We need the head of a life-size hen mallard decoy, 2,000 a year. It turns 90° each way on a plastic hub, and hunters use it as the handle.

Datum: the neck axis and the head's foot plane, z = 0, with the bill toward −x.

- Hub: a 52.2 mm spigot enters the foot by 3.5 mm. The foot stands on the hub's 55.6 mm flange.
- Two hub ears at ±y reach a radius of 26.35 mm and z = 10.2; they are 7 mm wide and 4.4 mm thick.
- A 2.2 mm screw enters each ear from outside at z = 6.7.
- Eyes: bought ovals, 10 × 6.5 mm, on barbed 3 mm stems that grip walls up to 3.3 mm.

Stay within 110 mm of the axis and 115 mm above the foot. A snatch pulls 36 N upward and adds up to 3.6 N·m of bending. It must be light and survive frost, sun and knocks.

A light hollow head that takes knocks in frost points to blow-moulded HDPE with a 2.0 mm wall. It must be a UV-stabilised grade, as plain HDPE turns brittle in the sun. The bill reaches 99 mm from the axis and the crown 90 mm above the foot, both inside the limits.

The blown inside is too rough to locate on the hub. I rout the neck to 52.4 mm for a depth of 4 mm, which leaves 0.1 mm a side round the spigot. Two pockets, 11 mm deep and out to a 26.4 mm radius, take the ears. The screw holes are drilled at 2.5 mm and the eye holes at 3 mm, through flats shaped for the eyes.

The pockets leave 1.6 mm of wall at the screws. A straight 36 N lift gives 18 / (2.2 × 1.6) = 5 MPa there. With the full bending, each screw takes about 85 N and the wall 24 MPa, close to yield, so this spot needs a pull test.

Nostrils, bill lines and short feather flecks are shallow grooves, 0.35 to 0.6 mm deep, formed by the mould.

The part in CadQuery (millimetres):

```python
"""Head. Its foot plane, the brief's z = 0, lies at z = 150.3 here; the neck axis is x = y = 0."""

import math
import cadquery as cq

GROOVE_WIDE, GROOVE_DEEP, GROOVE_GAP = 2.1, 0.45, 0.3
HEAD_WALL = 2.0
NECK_R, HEAD_FOOT = 28, 150.3
NECK_BORE, NECK_BORE_DEEP = 52.4, 4  # routed, so that the hub's fit doesn't depend on the blown wall
EAR_SEAT_R, EAR_SEAT_DEEP, EAR_SEAT_ANGLE, EAR_SEAT_WIDE = 26.4, 11, 18, 6.35  # routed for the hub's two ears
HEAD_ROWS = [
    (-NECK_R, 145, NECK_R, 145, NECK_R, 0.5, 2, 2, 0),
    (-NECK_R, 154, NECK_R, 151, NECK_R, 0.5, 2, 2, 0),
    (-26, 160, 31, 160, NECK_R, 0.5, 2, 2, 0),
    (-23, 166, 35, 177, NECK_R, 0.48, 2, 2, 0),
    (-22, 172, 33, 200, 27.5, 0.46, 2, 2, 0.05),
    (-24, 177, 20, 224, 27.5, 0.44, 2, 2, 0.1),
    (-27, 180, 4, 237, 27.5, 0.42, 2, 2, 0.16),
    (-31, 182, -12, 240.5, 27, 0.41, 2, 2.1, 0.2),
    (-36, 183, -27, 238, 25, 0.4, 2.1, 2.1, 0.24),
    (-41, 183.5, -41, 229, 21, 0.38, 2.2, 2.1, 0.26),
    (-47, 183.5, -50, 215, 16, 0.35, 2.4, 2, 0.25),
    (-53, 182.5, -56, 205, 13, 0.3, 2.6, 2, 0.25),
    (-65, 180, -69, 199, 12, 0.28, 2.8, 2, 0.25),
    (-80, 176, -83, 192, 12, 0.3, 2.8, 2, 0.2),
    (-89, 175, -91, 187.5, 12, 0.35, 2.6, 2.2, 0.1),
    (-96, 175, -97, 185, 8, 0.45, 2.3, 2.3, 0),
    (-99, 177, -99, 182, 3, 0.5, 2, 2, 0),
]
HEAD_RIBS, HEAD_POINTS = 56, 25
EYE_X, EYE_Y, EYE_Z, EYE_FORWARD, EYE_UP, EYE_SLANT = -25, 22.5, 215.5, 14, 22, 18
EYE_LONG = 10
EYE_HIGH = 6.5
EYE_STEM_D = 3
HEAD_VALLEYS = [(1.2, 8, [(66, 62), (60, 60), (52, 60), (44, 62)])]  # the hollow over the cheek
BILL_LINES = [[(69, 92), (69.7, 64), (66, 41)], [(94, 46), (80, 42), (64.5, 33)], [(97, 72), (94.5, 74), (92.5, 92)]]  # root, gape, nail
BILL_LINE_WIDE, BILL_LINE_DEEP = 1.5, 0.5
NOSTRIL, NOSTRIL_WIDE, NOSTRIL_DEEP = [(78.2, 77), (76.5, 79.5), (74.8, 82)], 2.2, 0.6
FLECK_PITCH, FLECK_APART, FLECK_LONG, FLECK_WIDE, FLECK_DEEP = 6.5, 5.2, 5, 1.8, 0.35
CLEAR = {2.2: 2.5, 2.9: 3.2, 3.5: 3.8}
HEAD_SCREW_Z = 157
SIDES = (-1, 1)  # left, right
EYE = {
    s: cq.Location((EYE_X, s * EYE_Y, EYE_Z), (0, 0, 1), s * EYE_FORWARD)
    * cq.Location((0, 0, 0), (1, 0, 0), -s * (90 - EYE_UP))
    * cq.Location((0, 0, 0), (0, 0, 1), s * EYE_SLANT)
    for s in SIDES
}
HEAD_SCREW = {s: cq.Location((0, s * NECK_R, HEAD_SCREW_Z), (1, 0, 0), -s * 90) for s in SIDES}


def ease(t):
    t = min(max(t, 0), 1)
    return t * t * (3 - 2 * t)


def running(steps):
    """The running sums of the steps, from 0."""
    run = [0]
    for step in steps:
        run.append(run[-1] + step)
    return run


def along(points, count):
    """Points at even steps along a polyline."""
    run = running(math.dist(a, b) for a, b in zip(points, points[1:]))
    out = []
    for k in range(count):
        s = run[-1] * k / (count - 1)
        i = min(sum(r <= s for r in run), len(points) - 1) - 1
        t = (s - run[i]) / (run[i + 1] - run[i])
        out.append(tuple(a + (b - a) * t for a, b in zip(points[i], points[i + 1])))
    return out


def faired(rows, count):
    """Rows at even steps, on curves that pass through the given ones and never overshoot them."""
    steps = [max(abs(v - u) for u, v in zip(a[:5], b[:5])) for a, b in zip(rows, rows[1:])]
    rates = [[(v - u) / h for u, v in zip(a, b)] for a, b, h in zip(rows, rows[1:], steps)]
    slopes = [rates[0], *([2 * p * q / (p + q) if p * q > 0 else 0 for p, q in zip(a, b)] for a, b in zip(rates, rates[1:])), rates[-1]]
    run, out = running(steps), []
    for i in range(count):
        s = run[-1] * i / (count - 1)
        k = min(sum(r <= s for r in run), len(steps)) - 1
        t, h = (s - run[k]) / steps[k], steps[k]
        out.append([(1 + 2 * t) * (1 - t) ** 2 * a + t * (1 - t) ** 2 * h * p + t * t * (3 - 2 * t) * b + t * t * (t - 1) * h * q
                    for a, b, p, q in zip(rows[k], rows[k + 1], slopes[k], slopes[k + 1])])
    return [out[0], *([(a + 2 * b + c) / 4 for a, b, c in zip(*three)] for three in zip(out, out[1:], out[2:])), out[-1]]


def rib(xa, za, xb, zb, half, mid, n_low, n_high, draw_in, count):
    """The left half of a section, from (xa, za) to (xb, zb) on the parting plane."""
    fine = []
    for k in range(-90, 91):
        n = n_low if k < 0 else n_high
        c, s = math.cos(math.radians(k)), abs(math.sin(math.radians(k)))
        r = (c ** n + s ** n) ** (-1 / n)
        f = mid * (1 - s * r) if k < 0 else mid + (1 - mid) * s * r
        fine.append((xa + (xb - xa) * f, -half * c * r * (1 - draw_in * (k > 0) * (s * r) ** 2), za + (zb - za) * f))
    return [cq.Vector(*p) for p in along(fine, count)]


def shell_loft(ribs):
    """The closed solid through the ribs and their mirror images."""
    edges = [
        cq.Edge.makeSpline(
            [cq.Vector(p.x, p.y * (0 < k < len(r) - 1), p.z) for k, p in enumerate(r)],
            tangents=[cq.Vector(0, -(r[1] - r[0]).Length, 0), cq.Vector(0, (r[-1] - r[-2]).Length, 0)],
            parameters=list(range(len(r))),
            scale=False,
        )
        for r in ribs
    ]
    loft = cq.Solid.makeLoft([cq.Wire.assembleEdges([e]) for e in edges])
    left = next(f for f in loft.Faces() if f.geomType() == "BSPLINE")
    ends = [cq.Face.makeFromWires(cq.Wire.assembleEdges([e, e.mirror("XZ")])) for e in (edges[0], edges[-1])]
    return cq.Solid.makeSolid(cq.Shell.makeShell([left, left.mirror("XZ"), *ends]))


class Skin:
    """The left face of a shell lofted through ribs: u runs round it from 0 to 1, v along it."""

    def __init__(self, ribs):
        self.ribs, self.solid = ribs, shell_loft(ribs)
        self.face = min(sorted(self.solid.Faces(), key=lambda f: f.Area())[-2:], key=lambda f: f.Center().y)
        self.bounds = self.face._uvBounds()

    def normal_and_place(self, u, v):
        u_min, u_max, v_min, v_max = self.bounds
        return self.face.normalAt(u_min + u * (u_max - u_min), v_min + v * (v_max - v_min))

    def at(self, u, v):
        return self.normal_and_place(u, v)[1]

    def normal(self, u, v):
        return self.normal_and_place(u, v)[0]

    def on_head(self, along_, round_):
        return round_ / 100, along_ / 100

    def rate(self, u, v, way):
        """The change of (u, v) for a step over the surface."""
        p, h = self.at(u, v), 1e-4
        du, dv = (self.at(u + h, v) - p) / h, (self.at(u, v + h) - p) / h
        e, f, g, a, b = du.dot(du), du.dot(dv), dv.dot(dv), way.dot(du), way.dot(dv)
        return (g * a - f * b) / (e * g - f * f), (e * b - f * a) / (e * g - f * f)

    def offset(self, sink, v_to=1.0):
        """New ribs, each point moved inward by sink(point)."""
        us = [k / (len(self.ribs[0]) - 1) for k in range(len(self.ribs[0]))]
        vs = [v_to * k / (len(self.ribs) - 1) for k in range(len(self.ribs))]
        return [[(p := self.at(u, v)) - self.normal(u, v) * sink(p) for u in us] for v in vs]

    def with_valleys(self, valleys, place):
        lines = [(deep, wide, [self.at(*place(*q)).toTuple() for q in along(line, 50)]) for deep, wide, line in valleys]

        def sink(p):
            p = p.toTuple()
            return max(deep * math.exp(-(min(math.dist(p, q) for q in line) / wide) ** 2) for deep, wide, line in lines)
        ribs = self.offset(sink)
        return [self.ribs[0], *ribs[1:-1], self.ribs[-1]]


def squared(points, axis):
    """A rib laid into the plane across that axis, so that a flat face can close it."""
    level = sum(p.dot(axis) for p in points) / len(points)
    return [p + axis * (level - p.dot(axis)) for p in points]


def beside_land(plane, reach, p):
    """How far p lies from the land's middle line, which runs reach to each side of the plane's origin, and how high over the land."""
    d = p - plane.origin
    return math.hypot(max(abs(d.dot(plane.xDir)) - reach, 0), d.dot(plane.yDir)), d.dot(plane.zDir)


def with_land(ribs, place, reach, radius, blend):
    """Ribs drawn into a flat land, which blends into the plumage round it."""
    plane = cq.Plane(place)

    def drawn(p):
        r, high = beside_land(plane, reach, p)
        return p if high < -40 else p - plane.zDir * (high * (1 - ease((r - radius) / blend)))
    return [[drawn(p) for p in r] for r in ribs]


class Plumage:
    """V-grooves on a skin. A groove stops short of those already cut, and of whatever bare() names."""

    def __init__(self, skin, bare):
        self.skin, self.bare, self.cut, self.grooves = skin, bare, {}, []

    def is_free(self, u, v, wide):
        if not (0.03 < u < 0.988 and 0.004 < v < 0.992) or self.bare(p := self.skin.at(u, v)):
            return False
        p = p.toTuple()
        xs, ys, zs = ((int(c // 4) - 1, int(c // 4), int(c // 4) + 1) for c in p)
        cells = ((x, y, z) for x in xs for y in ys for z in zs)
        return all(math.dist(p, q) > (wide + other) / 2 + GROOVE_GAP for cell in cells for q, other in self.cut.get(cell, ()))

    def groove(self, path, wide=GROOVE_WIDE, deep=GROOVE_DEEP):
        """path(t) gives (u, v) for t from -1 to 1; its longest free stretch is cut."""
        skin = self.skin
        coarse = [skin.at(*(min(max(c, 0), 1) for c in path(k / 4 - 1))) for k in range(9)]
        count = max(round(sum((a - b).Length for a, b in zip(coarse, coarse[1:])) / 0.7), 6)
        runs = [[]]
        for k in range(count + 1):
            t = 2 * k / count - 1
            if self.is_free(*path(t), wide):
                runs[-1].append(t)
            else:
                runs.append([])
        run = max(runs, key=len)
        if len(run) < 6:
            return
        for t in run:
            p = skin.at(*path(t)).toTuple()
            self.cut.setdefault(tuple(int(c // 4) for c in p), []).append((p, wide))
        knots, lines = min(max(len(run) // 5, 2), 8) * 2, ([], [], [])
        for k in range(knots + 1):
            t, full = run[0] + (run[-1] - run[0]) * k / knots, 1 - 0.55 * (2 * k / knots - 1) ** 2
            u, v = path(t)
            p, n = skin.at(u, v), skin.normal(u, v)
            back, ahead = p - skin.at(*path(t - 0.01)), skin.at(*path(t + 0.01)) - p
            bend = (back.Length + ahead.Length) / 2 / max(back.getAngle(ahead), 1e-6)
            du, dv = skin.rate(u, v, n.cross(back + ahead).normalized() * min(wide / 2 * full, 0.6 * bend))
            root = p - n * (deep * full) + (back + ahead).normalized() * (deep * (1 - 2 * k / knots))  # its ends ramp up
            for line, q in zip(lines, (skin.at(u + du, v + dv), root, skin.at(u - du, v - dv))):
                line.append(q)
        self.grooves.append(lines)

    def line(self, a, b, c, **sizes):
        """A curved line through three places."""
        self.groove(lambda t: tuple(q + (r - p) * t / 2 + (p + r - 2 * q) * t * t / 2 for p, q, r in zip(a, b, c)), **sizes)

    def rings(self, v, v_to, pitch, apart):
        """Staggered places (u, v, and v one pitch earlier), ring after ring."""
        odd = False
        while v < v_to:
            ring = [self.skin.at(k / 20, v) for k in range(21)]
            count = max(round(sum((a - b).Length for a, b in zip(ring, ring[1:])) / apart(v)), 2)
            step = pitch(v) * 0.001 / (self.skin.at(0.6, v + 0.001) - ring[12]).Length
            yield from ((1 - (k + 0.5 + 0.5 * odd) / count, v, max(v - step, 0)) for k in range(count))
            v, odd = v + step, not odd


def carved(solid, left_plumage, right_plumage):
    """The solid with the grooves of one plumage in its left face, and the mirror images of the other's in its right."""
    faces = list(solid.Faces())
    skins = [f for f in faces if f.geomType() == "BSPLINE"]
    for s, plumage in ((1, left_plumage), (-1, right_plumage)):
        plain = min(skins, key=lambda f: s * f.Center().y)
        rims = []
        for lines in plumage.grooves:
            lines = [[cq.Vector(p.x, s * p.y, p.z) for p in line] for line in lines]
            left, root, right = (cq.Edge.makeSpline(line, parameters=list(range(len(line)))) for line in lines)
            ends = [[line[k] for line in lines] for k in (0, -1)]
            rims.append(cq.Wire.assembleEdges([left, right, *(cq.Edge.makeLine(end[0], end[2]) for end in ends)]))
            faces += [cq.Face.makeRuledSurface(left, root), cq.Face.makeRuledSurface(root, right)]
            faces += [cq.Face.makeFromWires(cq.Wire.makePolygon(end, close=True)) for end in ends]
        faces = [f for f in faces if not f.isSame(plain)] + [plain.addHole(*rims).fix()]
    return cq.Solid.makeSolid(cq.Shell.makeShell(faces))


def head_skin():
    plain = Skin([rib(*r, HEAD_POINTS) for r in faired(HEAD_ROWS, HEAD_RIBS)])
    return Skin(with_land(plain.with_valleys(HEAD_VALLEYS, plain.on_head), EYE[-1], 2, EYE_HIGH / 2 + 1, 9))


def head_plumage(skin):
    eye = cq.Vector(EYE_X, -EYE_Y, EYE_Z)
    plumage = Plumage(skin, lambda p: (p - eye).Length < EYE_LONG / 2 + 2 or p.z < HEAD_FOOT + 6 or math.hypot(p.x, p.z - HEAD_SCREW_Z) < 8)
    plumage.line(*(skin.on_head(*q) for q in NOSTRIL), wide=NOSTRIL_WIDE, deep=NOSTRIL_DEEP)
    for line in BILL_LINES:
        plumage.line(*(skin.on_head(*q) for q in line), wide=BILL_LINE_WIDE, deep=BILL_LINE_DEEP)
    for u, v, before in plumage.rings(0.06, 0.64, lambda v: FLECK_PITCH, lambda v: FLECK_APART):
        if u > 0.4:
            half = FLECK_LONG / 2 * 0.001 / (skin.at(u, v + 0.001) - skin.at(u, v)).Length
            plumage.line((u, v - half), (u + 0.002, v), (u, v + half), wide=FLECK_WIDE, deep=FLECK_DEEP)
    return plumage


def head_room(skin):
    ribs = skin.offset(lambda p: HEAD_WALL, 0.995)
    return shell_loft([squared(ribs[0], cq.Vector(0, 0, 1)), *ribs[1:-1], squared(ribs[-1], cq.Vector(1, 0, 0))])


def head_holes():
    return [*((EYE[s], EYE_STEM_D) for s in SIDES), *((HEAD_SCREW[s], CLEAR[2.2]) for s in SIDES)]


def drills(holes):
    turn = cq.Location((0, 0, 0), (0, 0, 1), 45)
    return [cq.Solid.makeCylinder(d / 2, 10, cq.Vector(0, 0, -6)).moved(place * turn) for place, d in holes]


def ear_seat():
    """The right ear's seat, an arc-shaped slot round the neck axis."""
    c, s = math.cos(math.radians(EAR_SEAT_ANGLE / 2)), math.sin(math.radians(EAR_SEAT_ANGLE / 2))
    inner, half = EAR_SEAT_R - EAR_SEAT_WIDE, EAR_SEAT_WIDE / 2
    middle = EAR_SEAT_R - half
    tip_x, tip_y = middle * s + half * c, middle * c - half * s
    return (
        cq.Workplane("XY", origin=(0, 0, HEAD_FOOT - EAR_SEAT_DEEP))
        .moveTo(-inner * s, inner * c)
        .threePointArc((0, inner), (inner * s, inner * c))
        .threePointArc((tip_x, tip_y), (EAR_SEAT_R * s, EAR_SEAT_R * c))
        .threePointArc((0, EAR_SEAT_R), (-EAR_SEAT_R * s, EAR_SEAT_R * c))
        .threePointArc((-tip_x, tip_y), (-inner * s, inner * c))
        .close()
        .extrude(2 * EAR_SEAT_DEEP)
    )


skin = head_skin()
plumage = head_plumage(skin)
below_foot = cq.Workplane("XY", origin=(0, 0, HEAD_FOOT)).rect(300, 300).extrude(-20)
neck_bore = (
    cq.Workplane("XY")
    .cylinder(2 * NECK_BORE_DEEP, NECK_BORE / 2)
    .rotate((0, 0, 0), (0, 0, 1), 45)
    .translate((0, 0, HEAD_FOOT))
)

head = (
    cq.Workplane(obj=skin.solid)
    .cut(head_room(skin))
    .cut(below_foot)
    .cut(neck_bore)
    .cut(ear_seat())
    .cut(ear_seat().mirror("XZ"))
)
for drill in drills(head_holes()):
    head = head.cut(drill)

result = cq.Workplane(obj=carved(head.val(), plumage, plumage))
```
